Two 1 kg battery packs are strapped side by side on a flat deck, and eight identical pads must keep them from sliding and hold them off the screw heads. From the deck's centre, the packs cover x = 3 to 47 mm on either side and y = ±70 mm. Each pack rests on four pads, centred at y = ±36 mm, two along its inner edge and two along its outer edge. Strap slots run beside them: 5.5 × 26 mm on the centreline and 3.2 × 24 mm at x = ±50 mm, and these must stay open. Button heads 5.7 mm across and 1.65 mm high stand at (±49.9, ±54.8) and (±21, ±58). At full thrust with no other load aboard, a pad carries 9 N. The craft works outdoors from −10 to 40 °C, and 3,200 pads are needed a year.

Height comes first: 2 mm of pad lifts the pack 0.35 mm clear of the 1.65 mm screw heads, and 9 N hardly compresses it.

EPDM grips a battery's wrapping and bears sun and frost. Compression moulding forms outline and tread together, and 3,200 a year justify a simple mould.

The pad is 44.6 mm long and 10.8 mm wide. Its straight side runs along the strap slot, so the pack's edge is supported right beside the strap. The corners on that side are cut back by about 6 mm, which clears the screw heads at the deck's corners. The outline is symmetrical end to end, so a half turn makes the same pad fit inner and outer rows, front and rear. Crossed grooves 0.5 mm wide and 0.3 mm deep give a diamond tread, and a plain 0.5 mm border keeps its edge whole.

The part in CadQuery (millimetres):

```python
"""Deck pad, tread up. Its underside, glued to the deck, is z = 0. The middle of its straight side is the origin:
from the deck's centre that is x = ±3.1 (inner pads) or ±47.3 (outer pads), y = ±36."""

import cadquery as cq

PAD_T, KNURL_PITCH, KNURL_W, KNURL_DEPTH, KNURL_BORDER = 2, 1.7, 0.5, 0.3, 0.5
DECK_PAD = [(0, 16, 2), (6, 22.3, 2), (9.7, 22.3, 1.5), (8.2, 13, 6), (8.2, 8, 2), (10.8, 4.7, 2)]


def flip_y(corners):
    return [(x, -y, r) for x, y, r in reversed(corners)]


def outline(corners, height):
    """A plate through corners (x, y, radius)."""
    plate = cq.Workplane("XY").polyline([c[:2] for c in corners]).close().extrude(height)
    for x, y, radius in corners:
        plate = plate.edges(cq.selectors.NearestToPointSelector((x, y, height / 2))).fillet(radius)
    return plate


half = DECK_PAD

pad = outline(half + flip_y(half), PAD_T)
tread = (
    pad.faces(">Z").edges().toPending()
    .offset2D(-KNURL_BORDER)
    .extrude(-KNURL_DEPTH, combine=False)
)
grooves = (
    cq.Workplane("XY", origin=(0, 0, PAD_T))
    .rarray(KNURL_PITCH, 1, 29, 1)
    .rect(KNURL_W, 60)
    .extrude(-KNURL_DEPTH)
)
for angle in (45, -45):
    pad = pad.cut(grooves.rotate((0, 0, 0), (0, 0, 1), angle).intersect(tread))

result = pad
```
